A tracked robot kit lifts its front wheels on two arms so that it can climb steps; 6,000 arms a year are needed. The datum is the front wheel's axis, with distances measured back along the arm. At 0 the arm holds a bearing by its 8.9 mm square shank, whose crush ribs measure 9.1 mm over, and a bracket with M4 screws 9 mm to either side across the arm. At 63 and 81 mm, on the centreline, two M4 screws clamp it to a slotted plate, in which it slides 2 mm each way to tension the track. The frame's rail lies in the same plane and leaves room to 87 mm, even with the arm slid fully back. The worst load comes at motor stall in reverse: the wheel pushes back along the arm with 25 N, 19.75 mm outside the arm's middle plane. Other kit parts bolt on by M4 screws at 9 mm pitch.

All the given points fall on a 9 mm grid from the axis, so a plain perforated strip does the job. Eleven columns make it 98.6 mm long. It ends 85.3 mm behind the axis, inside the 87 mm allowed.

The load bends the strip across its thickness: 25 × 19.75 = 494 N mm. A strip 27 mm wide and 3.5 mm thick is weakest at a square, where the two holes beside it leave 9.6 mm of width, or 19 mm³, so the bending stress is at most 26 MPa; the push itself adds 0.8 MPa, which makes 27 MPa. ABS, with a yield near 40 MPa, carries that, and moulding makes all 33 hole places in one shot.

I put the 9 mm square one column in from both ends, though only one is used. The arm is then symmetrical end for end and face to face: it fits either side of the robot and can't be built in the wrong way round.

CAD program (build123d, mm):

```python
"""Nose arm. The origin is the strip's middle; the front wheel's axis runs along z through either square, at x = 36 or -36."""

from build123d import *

GRID = 9
HOLE = 4.2
HOLE_CHAMFER = 0.3
SQUARE = 9
STRIP_W = 3 * GRID
STRIP_T = 3.5
STRIP_R = 3
STRIP_SHORT = 0.4  # a strip is this much shorter than its holes' pitches
EDGE_R = 0.5
DRAFT = 1
ARM_HOLES = 11


def strip_blank(holes, thickness, longer=0):
    """A strip along x, drafted both ways from its middle plane. longer: at its +x end."""
    with BuildPart() as blank:
        with BuildSketch():
            with Locations((longer / 2, 0)):
                RectangleRounded(holes * GRID - STRIP_SHORT + longer, STRIP_W, STRIP_R)
        extrude(amount=thickness / 2, taper=DRAFT)
        fillet(blank.edges().group_by(Axis.Z)[-1], EDGE_R)
        mirror(about=Plane.XY)
    return blank.part


def grid_holes(holes, without=()):
    """Hole centres of a strip, less the (column, row) pairs named."""
    return [((column - (holes - 1) / 2) * GRID, row * GRID) for column in range(holes) for row in (-1, 0, 1) if (column, row) not in without]


def mouths(part, diameter):
    """The edges of all round holes of that size."""
    return part.edges().filter_by(GeomType.CIRCLE).filter_by(lambda edge: edge.is_closed and abs(2 * edge.radius - diameter) < 0.01)


holes = ARM_HOLES

with BuildPart() as strip:
    add(strip_blank(holes, STRIP_T))
    with BuildSketch():
        with Locations(grid_holes(holes)):
            Circle(HOLE / 2)
        with GridLocations((holes - 3) * GRID, 0, 2, 1):
            Rectangle(SQUARE, SQUARE)
    extrude(amount=STRIP_T, both=True, mode=Mode.SUBTRACT)
    chamfer(mouths(strip, HOLE), HOLE_CHAMFER)

result = strip.part
```
